To stay upright and light in water, a pool robot needs lift high in its hull, above its ballast. One such part goes on each side, 40,000 a year. Datum: middle of the ballast bar's top face; x outward, y rearward, z up, mm.
- It is glued to the bar, which is 25.4 wide (x) and 76 long (y).
- Lift: at least 170 g.
- Free room: x -16 to 21 between the basket and the hull's wall, y -42 to 40 between two screw towers, z up to 98, where a cable passes.
- A screw with an 8 mm head sits in the hull's wall at y 28, z 25. Its driver comes along x from the inside and must reach it with this part in place.
- It stays under water for hours, down to 2.5 m.

Lift is volume, so the part fills most of the room: a block of 29 x 78 x 92 mm. Less its hole and corners, that is 204 cm³, or about 0.2 kg of water displaced, which leaves a margin over 170 g after the foam's own weight.

Closed-cell foam keeps water out without a skin or a joint that could leak, as a hollow moulding might. It is expanded in a mould to its final shape. How much it shrinks under 0.25 bar is to be tested.

The flat foot is glued to the ballast bar over its full width and all but 3 mm at each end. A 12 mm hole runs straight through along x at the screw's place, so the 8 mm head and its driver pass without unsticking the block. The four short edges, along x, are rounded to 4 mm.

The model, in CadQuery:

```python
"""Side float."""

import cadquery as cq

AXLE_Z = 90
DECK_R = 76
FLOOR_Z = AXLE_Z - DECK_R
PANEL_SCREWS = [(-40, 140), (22, 138), (-30, 62)]
FLOOR_T = 3.8
BALLAST_Y = -58
BALLAST = (25.4, 76, 19.05)
SIDE_FLOAT = (29, 78, 92)

FLOOR_TOP = FLOOR_Z + FLOOR_T


def make_side_float():
    block = cq.Workplane("XY").box(*SIDE_FLOAT, centered=(True, True, False)).edges("|X").fillet(4)
    y, z = PANEL_SCREWS[-1]
    bore = (
        cq.Workplane("YZ")
        .center(y - BALLAST_Y, z - FLOOR_TOP - BALLAST[2])
        .circle(12 / 2)
        .extrude(SIDE_FLOAT[0], both=True)
    )  # for the screwdriver
    return block.cut(bore)


result = make_side_float()
```
